A robot's forearm ends in a fork that holds the wrist block. This part ties the fork's two plates together at their root and stops the wrist. Datum: its front face z = 0, z pointing back, centre x = y = 0. The wrist axis is 26 mm ahead, along y.

- Fork plates lie at y = ±21, parallel; a spring in the wrist pushes them apart with 80 N. Each has M3 clearance holes at x = ±33, z = 6 and x = ±6, z = 3.5, and 3 mm dowel holes at x = ±22, z = 6.
- Outer shells lie at x = ±41, with M2.5 screws at y = ±6.25, z = 6.
- The wrist block's sides are 20 mm from its axis. Just past ±90° they must meet round buffers, 6 mm across and 3.5 mm high, at x = ±18, y = 15.5, under 8 N m.
- A motor stands 13.6 mm behind z = 0.
- Yearly need: 20.

The bridge sets the fork's gap, so its 42 mm height matters most. The body is 82 x 42 x 12 mm, and with the buffers' posts, which are one piece with it, 15.5 mm deep. I mill it from 20 mm 6061-T6 plate, and hold the two plate faces within 0.03 mm. The screw holes in the edges are drilled in a jig; the dowel holes are reamed together with the fork plates, once these are screwed on and aligned.

Twelve millimetres gives the M3 threads and dowels metal all round and clears the motor by 1.6 mm. The screws at x = ±6 sit nearer the front, close to the wrist's spring load.

Two pockets, 16 x 26 mm, lighten the back between the rows of holes and leave a 2.5 mm web.

The buffers sit in 1.8 mm deep seats on 9 mm posts, 3.5 mm high. Their tips then stand 5.2 mm forward, 0.8 mm from the block's side at 90°. A stop at peak torque gives 8 / 0.018 = 444 N, or 16 MPa on a 6 mm buffer.

The model, in build123d:

```python
"""Fork bridge. The wall at the fork's root, whose two buffers stop the wrist block: z = 0 is the face that shows, x the width and y the height."""

from build123d import *

PITCH = {1.6: 0.35, 2: 0.4, 2.5: 0.45, 3: 0.5, 4: 0.7, 5: 0.8, 6: 1}
DOWEL, DOWEL_LENGTH = 3, 8
BOND = 0.05
REAMED = 0.15  # what a reamer takes out
SHELL_SCREW, SHELL_PAIR = 2.5, 6.25  # the pairs of screws beside a seam
STOP_PIN = 6
FORE_WIDTH = 86
FORK_GAP, FORK_ROOT = 42, 26
FORE_WALL = 2
BRIDGE = 12
FORK_PLATE = 3
FORE_INNER = FORE_WIDTH / 2 - FORE_WALL
FORE_SCREWS = (FORK_ROOT + BRIDGE / 2, 136)
BRIDGE_SCREWS = [(FORE_SCREWS[0], y) for y in (-33, 33)]
BRIDGE_DOWELS = [(FORE_SCREWS[0], y) for y in (-22, 22)]
HEEL_SCREWS = [(FORK_ROOT + 3.5, y) for y in (-6, 6)]
WRIST_STOPS, WRIST_STOP_D, WRIST_STOP_PROUD, WRIST_STOP_SEAT = [(y, 15.5) for y in (-18, 18)], 9, 3.5, 1.8  # on the fork's bridge
UP, DOWN = (Align.CENTER, Align.CENTER, Align.MIN), (Align.CENTER, Align.CENTER, Align.MAX)


def layer(sketch, low, high, mode=Mode.ADD):
    extrude(Pos(0, 0, low) * sketch, high - low, dir=(0, 0, 1), mode=mode)


def rounded(width, height, radius, x=0, y=0):
    with BuildSketch() as sketch:
        with Locations((x, y)):
            RectangleRounded(width, height, radius) if radius else Rectangle(width, height)
    return sketch.sketch


def beneath(points, z=0):
    return [Pos(x, y, z) * Rot(180, 0, 0) for x, y in points]


def facing(point, way):
    return Plane(point, z_dir=way).location


def drilled(spots, d, depth):
    """Each spot's z points out of the face."""
    with Locations(*spots):
        Cylinder(d / 2, depth, align=DOWN, mode=Mode.SUBTRACT)


def posts(spots, d, height):
    with Locations(*spots):
        Cylinder(d / 2, height, align=UP)


def tapped(spots, m, depth):
    """A blind thread, with the tap drill's hole two pitches deeper."""
    drilled(spots, m, depth)
    drilled(spots, m - PITCH[m], depth + 2 * PITCH[m])


def reamed(spots, d, depth):
    drilled(spots, d, depth)
    drilled(spots, round(d, 1) - REAMED, depth + 0.7)


with BuildPart() as bridge:
    layer(rounded(2 * FORE_INNER, FORK_GAP, 0), 0, BRIDGE)
    for s in (-1, 1):
        layer(rounded(16, 26, 6, s * 20), 2.5, BRIDGE, Mode.SUBTRACT)
    posts(beneath(WRIST_STOPS), WRIST_STOP_D, WRIST_STOP_PROUD)
    drilled(beneath(WRIST_STOPS, -WRIST_STOP_PROUD), STOP_PIN + BOND * 2, WRIST_STOP_SEAT)
    tapped([facing((y, s * FORK_GAP / 2, x - FORK_ROOT), (0, s, 0)) for x, y in BRIDGE_SCREWS + HEEL_SCREWS for s in (-1, 1)], 3, 8)
    reamed([facing((y, s * FORK_GAP / 2, BRIDGE / 2), (0, s, 0)) for _, y in BRIDGE_DOWELS for s in (-1, 1)], DOWEL, DOWEL_LENGTH - FORK_PLATE + 0.3)
    tapped([facing((s * FORE_INNER, v * SHELL_PAIR, BRIDGE / 2), (s, 0, 0)) for s in (-1, 1) for v in (-1, 1)], SHELL_SCREW, 7)

result = bridge.part
```
